- Drives the roll axis of a robot's wrist from its motor, through a toothed belt to a 30-tooth pulley. The motor should turn 1.5 times as fast as that pulley.
- All distances are from the motor's flange.
- Shaft: 14 mm, ending at 26 mm, with a 5 mm key that stands 2 mm above it from 4 to 25 mm.
- Belt: HTD 5M, 9 mm wide, running from 20 to 29 mm. The large pulley has rims on both sides.
- The pulley goes in on its motor, and a plate with a 50 mm hole is then passed over it. The next pulley begins at 42.5 mm.
- Peak torque 1.6 Nm, at up to 4,300 rpm, reversing all the time.
- Closed, dry box. 400 a year.

A ratio of 1.5 to a 30-tooth pulley means 20 teeth, 30.7 mm across the tips. The belt runs partly past the end of the shaft, so the pulley is 25.5 mm long and starts 4 mm from the flange: the hub sits on the shaft and the teeth reach out to the belt.

The grooves start 12 mm along and run out at the free end, so the belt slides on from there. No outer rim is needed, because the large pulley guides the belt. The hub end has a 35 mm collar, which still passes the plate's hole.

The key carries the torque, 1.6 / 0.007 = 230 N. An M4 set screw opposite it only keeps the pulley from sliding. Between the keyway's corner and the bottom of a groove 3.6 mm of metal remains.

I turn it from 7075-T6, mill the grooves and broach the keyway. The light metal adds little inertia to a motor that keeps reversing. Hard anodising protects the teeth from belt wear.

The model, in build123d:

```python
"""Motor pulley. Its hub end is at z = 0, 4 mm from the motor's flange, and z points away from the motor."""

import math
from collections import namedtuple
from build123d import *

LEAD_IN = 0.5
RING_LEAD = 1.2
RING_SLOPE = 30
PITCH = {3: 0.5, 4: 0.7, 5: 0.8, 6: 1, 8: 1.25, 10: 1.5, 12: 1.75, 16: 2, 20: 2.5}
CLEAR = {3: 3.4, 4: 4.5, 5: 5.5, 6: 6.6, 8: 9, 10: 11, 12: 13.5, 20: 22}
Seat = namedtuple("Seat", "name at d floor top inner", defaults=[0])  # round face or pocket; inner: what it leaves alone
Fit = namedtuple("Fit", "name at d floor top inner sealed", defaults=[0, False])  # fine bore with a lead-in; inner: the hole before it; sealed: an O-ring enters it
Flat = namedtuple("Flat", "name at size floor top")
Slot = namedtuple("Slot", "name at d floor top")  # at: the centres of its two ends
Notch = namedtuple("Notch", "name at top")  # the V that a gauge pin drops into; at: its two ends
Drilled = namedtuple("Drilled", "name at d top depth")
Reamed = namedtuple("Reamed", "name at d top depth")
Tapped = namedtuple("Tapped", "name at d top depth")
Setup = namedtuple("Setup", "name plane features")
MIDDLE = [(0, 0)]
FLAT_R, NOTCH_DEEP = 10, 0.8


def polar(r, angle, about=(0, 0)):
    return (about[0] + r * math.cos(math.radians(angle)), about[1] + r * math.sin(math.radians(angle)))


def facing(z_dir, origin=(0, 0, 0), x_dir=None):
    return Plane(origin, x_dir or ((0, 1, 0) if abs(z_dir[0]) == 1 else (1, 0, 0)), z_dir)


def radial(angle, z=0):
    return Plane((0, 0, z), (0, 0, 1), (*polar(1, angle), 0))


UP = facing((0, 0, 1))


def tap_drill(d):
    return round(d - PITCH[d] + 0.01, 1)


def drill_depth(hole):
    return hole.depth + 2 * PITCH[hole.d]


def mouth(fit):
    """Width and angle of a fine bore's lead-in."""
    return (RING_LEAD, RING_SLOPE) if fit.sealed else (LEAD_IN, 45)


Servo = namedtuple("Servo", "side length plate pilot circle screw shaft reach key")  # key: width, and height over the shaft, DIN 6885
SMALL_MOTOR = Servo(72, 172, 8, 60, 75, 5, 14, 26, (5, 2))
BELT_PITCH = 5
GROOVE_R = 1.65
GROOVE_DEEP = 2.15
GROOVE_TIP = 0.5
SMALL_TEETH, BIG_TEETH = 20, 30
SMALL_PULLEY, BIG_PULLEY = (round(teeth * BELT_PITCH / math.pi - 1.14, 1) for teeth in (SMALL_TEETH, BIG_TEETH))
SET_SCREW = 4
SPLINE_M = 0.5
SPLINE_PLAY = 0.02
SPLINE_FLANK = ((-1.25, 0.35), (1, 0.11))  # height in modules, and half a tooth in pitches; straight flanks for involutes
Pulley = namedtuple("Pulley", "teeth outside inside grooves shaft rim", defaults=[None, None])  # without a splined shaft it is keyed to a motor's
Rim = namedtuple("Rim", "d bore screws")  # a pulley's second flange
SMALL_RIM = Rim(35, CLEAR[4], [])
MOTOR_PULLEY_L, PULLEY_SCREW = 25.5, 6
MOTOR_PULLEY = Pulley(SMALL_TEETH, [(SMALL_RIM.d, 0, 1.5), (SMALL_PULLEY, 1.5, MOTOR_PULLEY_L)], [(SMALL_MOTOR.shaft, 0, MOTOR_PULLEY_L)], 12)


def outline(points, plane=Plane.XY, r=0):
    """A closed sketch through points (x, y) or (x, y, corner radius)."""
    with BuildSketch() as sketch:
        corners = [p[:2] for p in points]
        area = sum(a[0] * b[1] - a[1] * b[0] for a, b in zip(corners, corners[1:] + corners[:1]))
        Polygon(*(corners if area > 0 else corners[::-1]), align=None)
        for p in points:
            if radius := (p[2] if len(p) > 2 else r):
                fillet(sketch.vertices().sort_by_distance((*p[:2], 0))[0], radius)
    return plane * sketch.sketch


def pear(r0, r1, length, plane=Plane.XY):
    """Two circles, at 0 and at length along x, joined by their tangents."""
    angle = math.degrees(math.acos((r0 - r1) / length))
    with BuildSketch() as sketch:
        with BuildLine():
            ThreePointArc(polar(r0, angle), (-r0, 0), polar(r0, -angle))
            Line(polar(r0, -angle), polar(r1, -angle, (length, 0)))
            ThreePointArc(polar(r1, -angle, (length, 0)), (length + r1, 0), polar(r1, angle, (length, 0)))
            Line(polar(r1, angle, (length, 0)), polar(r0, angle))
        make_face()
    return plane * sketch.sketch


def oblong(size, at=(0, 0), r=0, plane=Plane.XY):
    return outline([(at[0] + i * size[0] / 2, at[1] + j * size[1] / 2) for i, j in ((-1, -1), (1, -1), (1, 1), (-1, 1))], plane, r)


def turned(profile, plane=Plane.XY, mode=Mode.ADD):
    """Revolves (radius, height) points about the plane's z."""
    revolve(outline(profile, Plane(plane.origin, plane.x_dir, -plane.y_dir)), Axis(plane.origin, plane.z_dir), mode=mode)


def rounds(d, z0, z1, at=MIDDLE, plane=Plane.XY, mode=Mode.ADD, inner=0, taper=0):
    with BuildSketch() as sketch:
        with Locations(*at):
            Circle(d / 2)
            if inner:
                Circle(inner / 2, mode=Mode.SUBTRACT)
    extrude(plane.offset(z0) * sketch.sketch, z1 - z0, taper=taper, mode=mode)


def holes(d, z0, z1, at=MIDDLE, plane=Plane.XY, inner=0):
    rounds(d, z0, z1, at, plane, Mode.SUBTRACT, inner)


def block(size, z0, z1, at=(0, 0), r=0, plane=Plane.XY, mode=Mode.ADD, taper=0):
    extrude(oblong(size, at, r, plane.offset(z0)), z1 - z0, taper=taper, mode=mode)


def notch_section(top=0):
    return [(0, top - NOTCH_DEEP), (NOTCH_DEEP + 0.2, top + 0.2), (-NOTCH_DEEP - 0.2, top + 0.2)]


def teeth_outline(module, teeth, flank, play=0):
    sides = [*[(height, -half) for height, half in flank], *flank[::-1]]
    return [polar(module * (teeth / 2 + height) + play, 360 * (k + half) / teeth) for k in range(teeth) for height, half in sides]


def spline_teeth(shaft):
    return round(shaft.d / SPLINE_M) - 2


def spline(shaft, play=SPLINE_PLAY):
    return teeth_outline(SPLINE_M, spline_teeth(shaft), SPLINE_FLANK, play)


def splined_hole(shaft, z0, z1, gap=SPLINE_PLAY):
    extrude(outline(spline(shaft, SPLINE_PLAY + gap), Plane.XY.offset(z0)), z1 - z0, mode=Mode.SUBTRACT)


def keyway(motor):
    wide, high = motor.key
    return corners(0, -wide / 2, motor.shaft / 2 + high + 0.3, wide / 2)


def cutter(f):
    """The room that one machined feature takes."""
    with BuildPart() as room:
        if isinstance(f, (Slot, Notch)):
            run, length = Plane((*f.at[0], f.top), Vector(f.at[1]) - Vector(f.at[0])), math.dist(*f.at)
            if isinstance(f, Slot):
                extrude(pear(f.d / 2, f.d / 2, length, run.offset(0.5)), f.floor - f.top - 0.5)
            else:
                extrude(outline(notch_section(), Plane(run.origin, run.y_dir, run.x_dir)), length)
        elif isinstance(f, Flat):
            block(f.size, f.floor, f.top + 0.5, r=FLAT_R)
        elif isinstance(f, Seat):
            rounds(f.d, f.floor, f.top + 0.5, inner=f.inner)
        elif isinstance(f, Fit):
            wide, slope = mouth(f)[0], math.tan(math.radians(mouth(f)[1]))
            turned([(0, f.floor), (f.d / 2, f.floor), (f.d / 2, f.top - wide / slope), (f.d / 2 + wide + 0.1 * slope, f.top + 0.1), (0, f.top + 0.1)])
        else:
            r, end = f.d / 2, f.top - f.depth
            core, deep = {Drilled: (r, end), Reamed: (r - 0.1, end - 2)}.get(type(f)) or (tap_drill(f.d) / 2, f.top - drill_depth(f))
            steps = [] if core == r else [(core, end), (core, deep)]
            turned([(0, f.top + 0.3), (r, f.top + 0.3), (r, end), *steps, (0, deep - core * math.tan(math.radians(31)))])
    return room.part


def machine(setups):
    """Cuts the faces, seats and holes of each side."""
    for side in setups:
        add([side.plane * Pos(*at) * room for f in side.features for room in [cutter(f)] for at in (MIDDLE if isinstance(f, (Slot, Notch)) else f.at)], mode=Mode.SUBTRACT)


def steps(*rows):
    """(radius, height) points of a turned face, from rows (diameter, from, to)."""
    return [(d / 2, z) for d, z0, z1 in rows for z in (z0, z1)]


def broken(outside, inside, by=0.3):
    """Both faces of a turned piece, with the four edges at its ends chamfered."""
    return [[(face[0][0] + way * by, face[0][1]), (face[0][0], face[0][1] + by), *face[1:-1], (face[-1][0], face[-1][1] - by), (face[-1][0] + way * by, face[-1][1])]
            for face, way in ((outside, -1), (inside, 1))]


def sleeve(faces, plane=Plane.XY):
    turned(faces[0] + faces[1][::-1], plane)


def set_screw_hole(z, r, angle=180):
    holes(SET_SCREW, 0, r + 1, plane=radial(angle, z))


def corners(x0, y0, x1, y1):
    return [(x0, y0), (x1, y0), (x1, y1), (x0, y1)]


def faces_of(outside, inside, by=0.3):
    return broken(steps(*outside), steps(*inside), by)


def pulley_r(pulley):
    return (SMALL_PULLEY if pulley.teeth == SMALL_TEETH else BIG_PULLEY) / 2


def teeth_top(pulley):
    return next(z1 for d, z0, z1 in pulley.outside if d == 2 * pulley_r(pulley))


def rim_jig(pulley):
    return [Setup("rim", UP, [Tapped("rim screws", pulley.rim.screws, 3, teeth_top(pulley), 6)])]


def groove_arcs(pulley, inset=0):
    """One HTD groove as three arcs (start, middle, end): a rounded tip, the round bottom and the other tip; inset: for a cutter's centre."""
    r = pulley_r(pulley)
    bottom, tip, apart = r - GROOVE_DEEP + GROOVE_R, r - GROOVE_TIP, GROOVE_R + GROOVE_TIP
    spread = math.degrees(math.acos((bottom ** 2 + tip ** 2 - apart ** 2) / (2 * bottom * tip)))
    centre = polar(tip, spread)
    flank = math.degrees(math.atan2(-centre[1], bottom - centre[0]))
    arc = [polar(GROOVE_TIP + inset, a, centre) for a in (spread, (spread + flank) / 2, flank)]
    other = [(x, -y) for x, y in arc[::-1]]
    return [arc, [arc[2], (bottom - GROOVE_R + inset, 0), other[0]], other]


pulley = MOTOR_PULLEY

arcs = groove_arcs(pulley)
with BuildSketch() as groove:
    with BuildLine():
        for points in arcs:
            ThreePointArc(*points)
        Polyline(arcs[2][2], (pulley_r(pulley) + 2, 0), arcs[0][0])
    make_face()
with BuildPart() as piece:
    sleeve(faces_of(pulley.outside, pulley.inside))
    with BuildSketch(Plane.XY.offset(pulley.grooves)):
        with PolarLocations(0, pulley.teeth):
            add(Pos(-0.01, 0) * groove.sketch)
    extrude(amount=teeth_top(pulley) - pulley.grooves, mode=Mode.SUBTRACT)
    if pulley.shaft:
        splined_hole(pulley.shaft, pulley.inside[0][1], pulley.inside[-1][2])
    else:
        extrude(outline(keyway(SMALL_MOTOR)), MOTOR_PULLEY_L, mode=Mode.SUBTRACT)
        set_screw_hole(PULLEY_SCREW, pulley_r(pulley))
    if pulley.rim:
        machine(rim_jig(pulley))

result = piece.part
```
